This tube joins a ball server's throwing head to its yoke: it tilts in the yoke, and the head rolls on it. The datum is the tilt pivot on the barrel's axis. Balls of up to 40.6 mm pass through from behind at every tilt, 10° down to 30° up. The yoke's cheeks stand 26.8 each side, with open grooves 8.6 wide and 1 deep; rubber washers, 16 x 8 x 1, go between, and M4 screws clamp from outside. Its floor and roof, 22 from the axis, stop a rear edge 10 ahead of the pivot; the floor has a slot 9 wide. The head starts 12 ahead and brings PTFE rings (bore 24.15 radius, 5 wide) at 19.6 and 33 ahead, a groove of radius 27.7 for a collar at 14.5 to 17.4, a 3 mm stop pin there reaching in from below to radius 25.3, and sprung 4 mm balls at 28.6. It rolls 90° each way, with stops every 45°, and loads the pivot with 0.21 N m. Yearly need: 20,000.

Clamp, tilt and roll all meet in this piece, so I mould it in polycarbonate, which stands the screws' pull, and draw it along its axis, with a slide on each side for the journals, the insert holes and the gap between ear and flange.

- The bore is 43.4 mm at its narrowest, with a 1 mm bell at the mouth. A scoop 8 wide reaches back through the yoke's slot to 6 behind the pivot and picks up the ball at any tilt.
- Two ears carry journals 8.4 across and 1.5 long, which slide along the cheeks' grooves. The washers, with their 8 mm holes, stretch over them and stay put.
- Flanged M4 inserts go in from inside the ears, so the clamp pulls their flanges onto the plastic.
- A flange of radius 27.4 keeps the head on. A cut-out in it, 93° each way, lets the pin travel 90°.
- Eight notches, 0.6 deep, give the 45° clicks. They run out at the front end, so the mould needs no slide for them.

CAD program (CadQuery, mm):

```python
"""Rear barrel. X runs forward along its axis from the tilt pivot, Y up, and Z out to the side."""

import math
import cadquery as cq

DRAFT = 1.0
RIB_DRAFT = 0.5
ROLL_RANGE = 90
EAR_R = 8
EAR_OUT = 26
EAR_SEAT = 22.9
EAR_INSERT, EAR_FLANGE = (5.6, 4, 4), (8, 0.8)  # flanged M4 heat-set insert, 6.3 over its knurls: its hole, thread and length under the flange; the flange
JOURNAL_D, JOURNAL_L = 8.4, 1.5
TUBE_START, TUBE_END, TUBE_R, TUBE_BORE_R, TUBE_DRAFT = 10, 39, 24, 21.7, 0.7
BELL_L, BELL = 2.5, 1  # lead-in of the barrel's mouth
SCOOP_TIP = -6
SCOOP_W = 8
SCOOP_BEVEL = (7, 1.3)
FLANGE_X, FLANGE_R, FLANGE_LOW_R = (14.5, 17.4), 27.4, 24.9
DETENT_X = 28.6
DETENT_DEEP = 0.7
NOTCH_D = 4.6
DETENTS = 8
STOP_PIN_D = 3
STOP_PIN_R = 25.3
HEAD_REAR = 12


def sin(angle):
    return math.sin(math.radians(angle))


def cos(angle):
    return math.cos(math.radians(angle))


def tan(angle):
    return math.tan(math.radians(angle))


def polar(r, angle):
    return r * cos(angle), r * sin(angle)


def post(d, length, start, way, draft):
    """A round post or hole from start along way: d across at its start, and narrower by its draft at its end."""
    return cq.Workplane(obj=cq.Solid.makeCone(d / 2, d / 2 - length * tan(draft), length, cq.Vector(*start), cq.Vector(*way)))


def fan(plane, r0, r1, a0, a1):
    """The part of a ring from radius r0 to r1 that lies between two angles."""
    middle = (a0 + a1) / 2
    return (
        plane.moveTo(*polar(r0, a0))
        .lineTo(*polar(r1, a0))
        .threePointArc(polar(r1, middle), polar(r1, a1))
        .lineTo(*polar(r0, a1))
        .threePointArc(polar(r0, middle), polar(r0, a0))
        .close()
    )


STOP_ANGLE = ROLL_RANGE + math.degrees(math.asin(STOP_PIN_D / 2 / (STOP_PIN_R + 0.3)))

lean, ear_end, waist = tan(TUBE_DRAFT), HEAD_REAR - 0.4, TUBE_START + BELL_L
front = TUBE_R - (TUBE_END - FLANGE_X[1]) * lean


def rise(x):
    return (waist - x) * lean


root, inside = TUBE_START - 3.5, lambda x: TUBE_BORE_R + 0.05 + rise(x)
ear_outline = (
    cq.Workplane("XY")
    .moveTo(0, EAR_R)
    .lineTo(waist, EAR_R + 1)
    .lineTo(waist, -EAR_R - 1)
    .lineTo(0, -EAR_R)
    .threePointArc((-EAR_R, 0), (0, EAR_R))
    .close()
    .extrude(EAR_OUT + 1)
)
# the insert's flange lies below the ball's way, and takes the clamp's pull
r = EAR_FLANGE[0] / 2 + 0.2
flange_seat = (
    cq.Workplane(cq.Plane(origin=(0, 0, EAR_SEAT), xDir=(cos(RIB_DRAFT), 0, -sin(RIB_DRAFT)), normal=(sin(RIB_DRAFT), 0, cos(RIB_DRAFT))))
    .moveTo(0, r)
    .lineTo(-EAR_R, r + 0.15)
    .lineTo(-EAR_R, -r - 0.15)
    .lineTo(0, -r)
    .threePointArc((r, 0), (0, r))
    .close()
    .extrude(-2)
)
insert_hole = cq.Workplane("XY", origin=(0, 0, TUBE_BORE_R - 1)).circle(EAR_INSERT[0] / 2).extrude(EAR_OUT + JOURNAL_L - TUBE_BORE_R + 1)
ear = (
    cq.Workplane("XZ")
    .polyline([
        (waist, TUBE_BORE_R - 3), (waist, TUBE_BORE_R + 0.2), (ear_end, TUBE_BORE_R + 0.4), (ear_end, EAR_OUT + ear_end * lean), (-EAR_R, EAR_OUT - EAR_R * lean),
        (-EAR_R, inside(-EAR_R)), (root, inside(root)), (TUBE_START, TUBE_BORE_R - 3),
    ])
    .close()
    .extrude(EAR_R + 2, both=True)
    .intersect(ear_outline)
    .cut(post(2 * TUBE_BORE_R, waist, (waist, 0, 0), (-1, 0, 0), -TUBE_DRAFT))  # the ear's root follows the bore
    .union(post(JOURNAL_D, JOURNAL_L + 0.2, (0, 0, EAR_OUT - 0.2), (0, 0, 1), DRAFT))
    .edges(">Z")
    .chamfer(0.3)
    .cut(insert_hole)
    .cut(flange_seat)
)
ears = ear.mirror("XY", union=True)

knee = SCOOP_TIP + SCOOP_BEVEL[0]
scoop_end = SCOOP_W / 2 - rise(SCOOP_TIP)
scoop_sides = (
    cq.Workplane("XZ")
    .polyline([(waist, -SCOOP_W / 2), (waist, SCOOP_W / 2), (SCOOP_TIP, scoop_end), (SCOOP_TIP, -scoop_end)])
    .close()
    .extrude(TUBE_R + 1)
)
scoop = (
    cq.Workplane("XY")
    .polyline([
        (waist, -TUBE_BORE_R), (knee, -TUBE_BORE_R - rise(knee)), (SCOOP_TIP, -TUBE_BORE_R - SCOOP_BEVEL[1]),
        (SCOOP_TIP, rise(SCOOP_TIP) - TUBE_R + 0.1), (waist, 0.1 - TUBE_R),
    ])
    .close()
    .revolve(360, (0, 0, 0), (1, 0, 0))
    .intersect(scoop_sides)
)

barrel = (
    cq.Workplane("XY")
    .polyline([
        (TUBE_START, TUBE_BORE_R + BELL), (waist, TUBE_BORE_R), (TUBE_END, TUBE_BORE_R + (TUBE_END - waist) * lean), (TUBE_END, front - 0.4), (TUBE_END - 0.5, front), (FLANGE_X[1], TUBE_R - 0.02),
        (FLANGE_X[1], FLANGE_R - 0.1), (FLANGE_X[0], FLANGE_R), (FLANGE_X[0], TUBE_R), (TUBE_START, TUBE_R - 0.1),
    ])
    .close()
    .revolve(360, (0, 0, 0), (1, 0, 0))
)
# the stop pin runs in this cut-out
stop_way = fan(cq.Workplane("YZ", origin=(FLANGE_X[0], 0, 0)), FLANGE_LOW_R, FLANGE_R + 1, 180 - STOP_ANGLE, 180 + STOP_ANGLE)
barrel = barrel.cut(stop_way.extrude(FLANGE_X[1] - FLANGE_X[0]))
# notches for the spin settings
notch = post(NOTCH_D, TUBE_END + 1 - (DETENT_X - 3), (DETENT_X - 3, 0, TUBE_R - DETENT_DEEP + NOTCH_D / 2), (1, 0, 0), -TUBE_DRAFT)
for i in range(DETENTS):
    barrel = barrel.cut(notch.rotate((0, 0, 0), (1, 0, 0), i * 360 / DETENTS))

result = barrel.union(ears).union(scoop)
```
